The last axis of a robot's wrist has its motor directly behind its reducer. This part joins both to the wrist body and keeps them in line. Datum: the common axis and the wrist body's end face, z = 0, outward positive; mm.

- Wrist body: bore 84 H7; eight M5 threads on circle 96, the first at 22.5°.
- Motor: flange face at z −14, pilot 50, four M5 screws from behind on circle 70, at 45°.
- Reducer: case seat at z 10, pilot 67 and 8 long, 107 across. The eight M5 screws pass through its case.
- Outer sleeve: bore 110, slides over from the front; three M3 screws from outside at z 5, at 30°, 150° and 270°.
- Torque up to 120 N m, tilting up to 156 N m.
- Weight counts here. Grease inside, dust outside. 400 a year.

Four neighbours must share one axis, so this is a turned ring. Aluminium 6061-T6 keeps weight off the wrist.

The rear step, 84 mm, centres it in the wrist body. The front flange, 110 mm across and 10 mm thick, lies on the end face and carries the sleeve. Inside, 50 mm takes the motor's pilot and 67 mm the reducer's. The 67 mm bore is 8.5 mm deep, so the 8 mm pilot doesn't touch bottom.

The long screws clamp reducer, ring and wrist body together. At about 4.5 kN each, in aluminium threads, they hold 8 × 4.5 × 0.15 × 48 mm = 259 N m against 120.

The motor's M5 threads are 9 mm deep; even the drill's tip ends 3 mm short of the reducer's bore. The three M3 threads for the sleeve pass between the long screws, with about 2 mm of metal at the closest.

The model, in build123d:

```python
"""J6 adapter."""

import math
from typing import NamedTuple
from build123d import *

PITCH = {3: 0.5, 4: 0.7, 5: 0.8, 6: 1, 8: 1.25, 10: 1.5, 12: 1.75, 16: 1.5, 20: 1.5, 25: 1.5, 32: 1.5}  # from M16 on, the fine pitch of glands and sockets
TAP_DRILL = {3: 2.5, 4: 3.3, 5: 4.2, 6: 5, 8: 6.8, 10: 8.5, 12: 10.2, 16: 14.5, 20: 18.5, 25: 23.5, 32: 30.5}
CLEAR = {3: 3.4, 4: 4.5, 5: 5.5, 6: 6.6, 8: 9, 10: 11, 12: 13.5}
POINT = 0.3  # height of a drill's point, per mm of diameter
LEAD_IN = 0.5
PLAY = 0.04  # comes off each pilot; its seat is H7


def on(way, level, a=0, b=0):
    """The plane that faces `way` at `level`; a, b are the other two coordinates of its origin, in the order x, y, z."""
    sign = 1 if way[0] == "+" else -1
    origin, x_dir, z_dir = {"X": ((level, a, b), (0, 1, 0), (sign, 0, 0)),
                            "Y": ((a, level, b), (1, 0, 0), (0, sign, 0)),
                            "Z": ((a, b, level), (1, 0, 0), (0, 0, sign))}[way[1]]
    return Plane(origin, x_dir, z_dir)


def polar(r, angle):
    return r * math.cos(math.radians(angle)), r * math.sin(math.radians(angle))


def ring(pcd, count, start=0):
    return [polar(pcd / 2, start + 360 * k / count) for k in range(count)]


def round_j1(r, angle, z):
    """A plane that faces away from the z axis, at radius r; its x points along +z."""
    return Plane((*polar(r, angle), z), (0, 0, 1), (*polar(1, angle), 0))


def spun(profile, place=Plane.XY):
    """The solid of a closed (r, z) profile, revolved about the plane's normal."""
    points = [p for p, q in zip(profile, profile[1:] + profile[:1]) if math.dist(p, q) > 1e-6]
    section = Face(Wire.make_polygon([(r, 0, z) for r, z in points]))
    return Solid.revolve(section, 360, Axis.Z).moved(place.location)


class Holes(NamedTuple):
    """Like holes into a face. kind: "drill" (through), "blind", "tap", "tap through", "ream" or "spot" (a flat-bottomed one).
    sink: counterbore (d, depth); over: how far metal stands above the face; cone: diameter of a 90 degree countersink."""
    face: Plane
    at: list
    d: float
    depth: float
    kind: str = "drill"
    sink: tuple = None
    over: float = 0
    cone: float = 0

    @property
    def drilled(self):
        """Diameter and full depth of the drilled hole."""
        if self.kind.startswith("tap"):
            return TAP_DRILL[self.d], self.depth + 2.5 * PITCH[self.d] * (self.kind == "tap")
        return (round(self.d - 0.1, 1), self.depth + 1) if self.kind == "ream" else (self.d, self.depth)

    def solids(self):
        d, depth = self.drilled
        mouth, sunk = self.sink or (self.d, 0)
        tip = depth + POINT * d * (self.kind != "spot")
        profile = [(0, self.over), (mouth / 2, self.over), (mouth / 2, -sunk), (self.d / 2, -sunk), (self.d / 2, -self.depth), (d / 2, -self.depth), (d / 2, -depth), (0, -tip)]
        if not self.sink:
            profile[1:4] = [(self.cone / 2, 0), (self.d / 2, (self.d - self.cone) / 2)] if self.cone else profile[1:2]
        tool = spun(profile)
        return [tool.moved(place) for place in self.places()]

    def places(self, height=0):
        return [self.face.location * Pos(x, y, height) for x, y in self.at]


def cutters(features):
    return [solid for feature in features.values() for solid in feature.solids()]


class Round(NamedTuple):
    """A turned shape along z: steps (d, from, to) outside and inside, with all outer edges chamfered."""
    outside: list
    inside: list = ()
    edge: float = LEAD_IN

    def contour(self, inner=False):
        steps, s, points = (self.inside, -1, []) if inner else (self.outside, 1, [])
        ends = self.outside[0][1], self.outside[-1][2]
        for k, (d, z0, z1) in enumerate(steps):
            for z, way, other in ((z0, 1, k - 1), (z1, -1, k + 1)):
                free = s * (d - steps[other][0]) > 2 * self.edge if 0 <= other < len(steps) else z in ends
                points += [(d / 2 - s * self.edge, z), (d / 2, z + way * self.edge)][::way] if free and self.edge else [(d / 2, z)]
        return points

    def profile(self):
        low, high, bore = self.outside[0][1], self.outside[-1][2], self.contour(True)
        if not bore:
            return [(0, low), *self.contour(), (0, high)]
        top = [(0, high), (0, bore[-1][1])] * (bore[-1][1] < high)
        bottom = [(0, bore[0][1]), (0, low)] * (bore[0][1] > low)
        return self.contour() + top + bore[::-1] + bottom


class Motor(NamedTuple):
    frame: float
    pilot: float
    pcd: float
    screw: int
    flange: float
    shaft: int
    shaft_length: float
    stator: float
    brake: float
    encoder: float
    socket: float
    grams: float
    name: str

    @property
    def bolts(self):
        return ring(self.pcd, 4, 45)

    @property
    def sockets(self):
        """Where the power and brake lead and the encoder lead leave: (x, y, z)."""
        x, z = self.frame / 2 + self.socket, -self.stator - self.brake / 2
        return [(x, 0, z + 9), (x, 0, z - 35)] if self.frame > 120 else [(x, -self.frame / 7, z), (x, self.frame / 7, z)]


SERVO = "400 V, IP65, with shaft seal and 23-bit absolute encoder"
TINY = Motor(60, 50, 70, 5, 7, 14, 30, 62, 30, 23, 1, 1500, f"AC servo motor 400 W 1.27 Nm, 6000 rpm at most, 60 flange, 1.3 Nm brake, {SERVO}")
J6_CASE_BOLTS = ring(96, 8, 22.5)
J6_PILOT, ADAPTER_PILOT = 67, 84
ADAPTER = Round([(ADAPTER_PILOT - PLAY, -14, 0), (110 - PLAY, 0, 10)], [(TINY.pilot, -14, 1.5), (J6_PILOT, 1.5, 10)])
NOSE_SCREW_Z, NOSE_ANGLES = 5, (30, 150, 270)
ADAPTER_CUTS = {"bolt holes": Holes(on("+Z", 10), J6_CASE_BOLTS, CLEAR[5], 10),
                "motor screws": Holes(on("-Z", -14), TINY.bolts, 5, 9, "tap"),
                **{f"nose screw {k + 1}": Holes(round_j1(55, a, NOSE_SCREW_Z), [(0, 0)], 3, 6.5, "tap") for k, a in enumerate(NOSE_ANGLES)}}


def way(place, *local):
    return [round(v, 6) for v in (place * Pos(*local)).position - place.position]


shape = ADAPTER
features = ADAPTER_CUTS

with BuildPart() as piece:
    with BuildSketch(Plane.XZ):
        Polygon(*shape.profile(), align=None)
    revolve(axis=Axis.Z)
    if features:
        add(cutters(features), mode=Mode.SUBTRACT)

result = piece.part
```
